- Carries the toothed idler pulley of a lift belt and turns with it.
- Datum: the middle of the pulley.
- Pulley: 22 mm wide, 10 mm bore, held by one set screw. It only follows the belt, so no torque passes through the shaft.
- Two ball bearings, 10 × 22 × 6 mm, centred 23.2 mm to each side. Their inner rings must be tight on the shaft; their housings hold the outer rings endwise.
- The shaft is pushed in sideways through the pulley, before the bearings.
- The ends must stay within 28 mm of the middle.
- Belt load 960 N at worst, 300 rpm.
- Dusty rooms, no repainting or oiling. 300 a year.

A stepped shaft would locate the bearings, but it couldn't pass through the pulley from one side. The housings already hold the bearings endwise, so I leave the shaft plain from end to end.

Its diameter is ground to 10.005 mm, which grips the turning inner rings. The length of 52.4 mm ends flush with the bearings' outer faces, and 0.5 mm chamfers start the rings.

With the load spread over the pulley, bending is 480 N × (23.2 - 5.5) mm = 8.5 N m, or 87 MPa in a 10 mm shaft. That is well within 303 stainless, which turns easily and doesn't rust.

The part in CadQuery (millimetres):

```python
"""Idler shaft."""

import cadquery as cq

LEAD_IN = 0.5
BEARING_GRIP = 0.005
IDLER_L = 52.4
IDLER_BEARING = (10, 22, 6)

result = (
    cq.Workplane("XY")
    .circle((IDLER_BEARING[0] + BEARING_GRIP) / 2)
    .extrude(IDLER_L / 2, both=True)
    .faces("|Z")
    .edges()
    .chamfer(LEAD_IN)
)
```
